This is the fixed jaw of a swivel that holds a suction tool at the angle the setter chose. Datum: the ball's centre, x towards the arm, z along the ball's neck.

- Ball 28.5 mm; its 13 mm neck, with a 1 mm fillet, must swing 12 degrees each way.
- The other jaw's split face is at x = 2. It hinges on a 6 mm m6 dowel, 20 long, at x = -4, y = -21.5, by a tab 8.9 mm wide with a 6 mm end radius.
- An M8 screw along x at y = 20 threads into that jaw. At 25 N·m it pulls 15.6 kN.
- The arm is a tube with an 18 mm bore, 25.5 mm deep, and a 21 mm end face at x = 18. It has 5 mm cross holes along z, 15.5 mm from that face.
- The tool puts up to 79 N·m into the arm joint.

We need 300 a year.

The arm joint settles the material. A tang that fits the 18 mm bore, weakened by the 5 mm cross hole, has about 320 mm³ left: 79 N·m gives roughly 250 MPa. Aluminium would have no margin, so the body is 42CrMo4, milled in one piece with its tang, 17.94 mm by 24, and blackened.

The jaw is 21 mm wide. The seat's edge then lies 42 degrees off the neck's axis, and the neck itself covers 27. That leaves 15 degrees, or about 13 with the fillet.

The split face is at x = 3.5, so a 1.5 mm gap lets the jaws close on the ball. The hinge carries 15.6 × 20 / 21.5 = 14.5 kN. A 9.2 mm slot takes the tab and leaves two cheeks of 5.9 mm; the 20 mm dowel fills 5.4 mm of each and presses there with 225 MPa. Their hole is reamed to 5.97 mm, so the dowel is a press fit, and it is reamed before the slot is cut, so both cheeks line up.

The model, in build123d:

```python
"""Clamp body."""

from build123d import *

CLEAR = {5: 5.5, 6: 6.6, 8: 9}  # clearance holes
SPRING_PIN_D = 5
MOUNT_BALL = 28.5
JAW_W = 21
CAP_FACE = 2
BODY_FACE, BODY_BACK, BODY_TOP, BODY_HEEL, BODY_ROUND = 3.5, 18, 27, 14, 5
CLAMP_SCREW = 8
CLAMP_SCREW_Y = 20
KNUCKLE_R, HINGE_Y = 6, -21.5
HINGE_X = CAP_FACE - KNUCKLE_R
HINGE_SEAT = 5.97
FORK_W = 9.2
FORK_FILLET = 3.5
TANG_D = 18
TANG_L = 24
TANG_PLAY = 0.06
TANG_CHAMFER = 1
ARM_PIN_AT = 15.5
UP = (Align.CENTER, Align.CENTER, Align.MIN)


def body_outline():
    low, root = HINGE_Y - KNUCKLE_R, (BODY_FACE, HINGE_Y + KNUCKLE_R)
    with BuildSketch() as outline:
        with BuildLine():
            Polyline((HINGE_X, low), (BODY_BACK, low), (BODY_BACK, BODY_TOP), (BODY_FACE, BODY_TOP), root, (HINGE_X, root[1]))
            ThreePointArc((HINGE_X, root[1]), (HINGE_X - KNUCKLE_R, HINGE_Y), (HINGE_X, low))
        make_face()
        for corner, r in ((root, FORK_FILLET), ((BODY_BACK, low), BODY_HEEL)):
            fillet(outline.vertices().sort_by_distance(corner)[0], r)
    return outline.sketch


with BuildPart() as body:
    extrude(body_outline(), amount=JAW_W / 2, both=True)
    fillet(body.edges().filter_by(Axis.X).group_by(Axis.Y)[-1], BODY_ROUND)
    with Locations((BODY_FACE, HINGE_Y)):
        Box(30, 30, FORK_W, align=(Align.MAX, Align.CENTER, Align.CENTER), mode=Mode.SUBTRACT)
    with Locations(Pos(BODY_BACK, 0, 0) * Rot(0, 90, 0)):
        Cylinder((TANG_D - TANG_PLAY) / 2, TANG_L, align=UP)
        with Locations((0, CLAMP_SCREW_Y)):
            Hole(CLEAR[CLAMP_SCREW] / 2)
    chamfer(body.faces().sort_by(Axis.X)[-1].edges(), TANG_CHAMFER)
    Sphere(MOUNT_BALL / 2, mode=Mode.SUBTRACT)
    with Locations((HINGE_X, HINGE_Y)):
        Hole(HINGE_SEAT / 2)
    with Locations((BODY_BACK + ARM_PIN_AT, 0)):
        Hole(SPRING_PIN_D / 2)

result = body.part
```
